We need a ring that shows the tilt of a rotary table's head and also serves as its brake, 300 a year.

It is fixed to the head's end face around a 63.96 mm trunnion. The face has four M8 threads at 55 mm radius, 90° and 30° either side of a 10 mm drive pin on that radius, which stands out 12 mm and lies straight below the axis when the table is level. A housing face lies 14 mm from the head; the head's float must come down to 0.03 mm.

Two hook bolts pull the ring's rim against the housing with 16.7 kN each. Their lips are 24 mm wide and reach in to 81 mm radius; their shanks start at 94 mm. One hook is straight below the axis, the other at the front, 15.5° below level. The lock must hold 438 N m.

The table faces up when level and rearward when upright. Its underside is 44 mm from the tilt axis and overhangs the ring. A front vernier reads the rim in half degrees, covering all but the 6 mm next to the head. Its lines span 7°, centred level with the axis, with zero at the top. Coolant and chips.

Both faces of the rim rub, so two hooks hold 2 × 16.7 kN × 0.10 × 2 × 0.0865 m = 578 N m, even oily. The ring is 184 mm across, which gives each lip 11 mm of rim at about 16,700 / 258 = 65 MPa and stays 2 mm inside the hooks' shanks.

A flat 40 mm from the axis passes under the table with 4 mm to spare. It takes away 64° of rim on each side, an arc that never reaches a hook between level and upright.

If the 10 mm pin carried all the torque, it would press on its hole with 438 / 0.055 = 8.0 kN, or 66 MPa over 12 mm. Turned C45 bears that. The screw heads sit in 9 mm counterbores, below the rubbing face.

That face is turned 0.3 mm proud and ground last, to a nominal 14 mm, to set the head's float. A ring turned to 14 mm would leave nothing to grind where the gap comes out wider. The rim has 195 lines, 0.8 mm apart. Even the shortest is 6.5 mm long, so every line reaches the vernier's edge.

The part in FreeCAD (millimetres):

```python
"""Scale ring. A pin fixes its zero. It is ground to the thickness that leaves the head a close end play.
The face at z = 0 lies against the head, and +x points down when the table is level."""

import FreeCAD as App
import Part
from FreeCAD import Vector
from math import cos, radians, sin

SLIP = 0.03
PIN_D = 10
TICK_W, TICK_DEPTH = 0.3, 0.25
SPAN = 166
BARREL_END = 152
TRUNNION_D = 64
RING_R = 92
RING_FLAT = 40

ORIGIN, Z = Vector(0, 0, 0), Vector(0, 0, 1)


def polar(r, angle):
    return Vector(r * cos(radians(angle)), r * sin(radians(angle)), 0)


RING_SCREWS, RING_PIN = [polar(55, a) for a in (-90, -30, 30, 90)], Vector(55, 0, 0)

RING_T = SPAN - BARREL_END
RING_TICKS = [(k / 2 - 93.5, 0, 10 if k % 10 == 0 else 8 if k % 2 == 0 else 6.5) for k in range(195)]  # half degrees


def turn(points):
    """Turned piece through (radius, z). Its seam lies on the -x side, where the flat is."""
    section = [Vector(-r, 0, z) for r, z in points]
    return Part.Face(Part.makePolygon(section + section[:1])).revolve(ORIGIN, Z, 360)


def drill(place, d, depth):
    """Cutter for a hole from the top of the ring down."""
    return Part.makeCylinder(d / 2, depth + 1, place + Vector(0, 0, RING_T - depth))


def rim_ticks(r, ticks):
    points = [Vector(r - TICK_DEPTH, 0, 0), Vector(r + TICK_DEPTH, -TICK_W, 0), Vector(r + TICK_DEPTH, TICK_W, 0)]
    vee = Part.Face(Part.makePolygon(points + points[:1]))
    return [vee.translated(Vector(0, 0, low)).extrude(Vector(0, 0, high - low)).rotated(ORIGIN, Z, angle)
            for angle, low, high in ticks]


BORE_R, CHAMFER = TRUNNION_D / 2, 0.5
RING_OUTLINE = [(BORE_R + CHAMFER, 0), (RING_R, 0),
                (RING_R, RING_T - CHAMFER), (RING_R - CHAMFER, RING_T),
                (BORE_R + CHAMFER, RING_T), (BORE_R, RING_T - CHAMFER),
                (BORE_R, CHAMFER)]

ring = turn(RING_OUTLINE)
ring = ring.cut(Part.makeBox(RING_R, 3 * RING_R, RING_T + 2, Vector(-RING_FLAT - RING_R, -1.5 * RING_R, -1)))

for place in RING_SCREWS:
    ring = ring.cut(drill(place, 9, RING_T + 1))
    ring = ring.cut(drill(place, 15, 9))  # counterbore
ring = ring.cut(drill(RING_PIN, PIN_D + SLIP, RING_T + 1))  # ream

ring = ring.cut(rim_ticks(RING_R, RING_TICKS))

result = ring
Part.show(result)
```
